A robot's pedestal needs a foot that anchors it to a concrete floor. On it stands a square hollow column, 300 mm wide with 10 mm walls, closed at the top apart from a few openings. Eight upright ribs, 25 mm thick, run out from the column's faces to 290 mm from the centre, in pairs 108 mm either side of the middle. The floor anchors take 26 mm holes, eight of them, at the corners and mid-sides of a 500 mm square. Allow 2 kN m of tipping and 1 kN m of twist from the moving arm. The shop is dry, with people walking past. One per robot, 100 robots a year.

I start with the anchors. Without counting the pedestal's weight, 2 kN m over 500 mm and three anchors pulls 1.3 kN on each. The anchors stand 100 mm outside the column's wall, so a 200 mm strip of 20 mm plate sees 133,000/13,300 = 10 MPa. The 20 mm is there for flatness and welding more than strength.

The plate is S235, laser-cut to 600 × 600 mm. That leaves 10 mm beyond the ribs' ends for a weld. The mid-side anchors fall between the ribs of each pair, where a spanner fits. Corners are cut off by 40 mm and edges chamfered 0.5 mm, for the sake of passing feet.

A 40 mm hole in the middle vents the column. Two 6.6 mm holes at 120 mm from the centre hold the plate on the router, and the column then covers them.

CAD program (build123d, mm):

```python
"""Floor plate."""

from build123d import *

EDGE_BREAK = 0.5  # on the cut edges of the large plates
CLEAR = {3: 3.4, 4: 4.5, 5: 5.5, 6: 6.6, 8: 9, 10: 11, 12: 13.5, 16: 18, 20: 22}


def grid(xs, ys):
    return [(x, y) for x in xs for y in ys]


FLOOR_PLATE = 600
PLATE_T = 20
ANCHORS = [p for p in grid((-250, 0, 250), (-250, 0, 250)) if p != (0, 0)]
HOLD_HOLES = grid((0,), (-120, 120))


def through(d, points):
    with Locations(*points):
        Hole(d / 2)


def prism(sketch, z0, z1, face=Pos(), taper=0, mode=Mode.ADD):
    """The sketch, laid on the face and drawn out from z0 to z1."""
    start = face * Pos(0, 0, z0)
    way = Plane(start).z_dir * (1 if z1 > z0 else -1)
    profiles = [f if f.normal_at().dot(way) > 0 else -f for f in (start * sketch).faces()]
    return extrude(profiles, abs(z1 - z0), taper=taper, mode=mode)


def clipped(w, h, corner):
    with BuildSketch(mode=Mode.PRIVATE) as shape:
        Rectangle(w, h)
        chamfer(shape.vertices(), corner)
    return shape.sketch


def break_edges(plate):
    """Chamfers the edges of both faces of a plate."""
    levels = plate.edges().group_by(Axis.Z)
    chamfer(levels[0] + levels[-1], EDGE_BREAK)


with BuildPart() as plate:
    prism(clipped(FLOOR_PLATE, FLOOR_PLATE, 40), 0, PLATE_T)
    through(26, ANCHORS)
    through(40, [(0, 0)])  # vents the column
    break_edges(plate)
    through(CLEAR[6], HOLD_HOLES)

result = plate.part
```
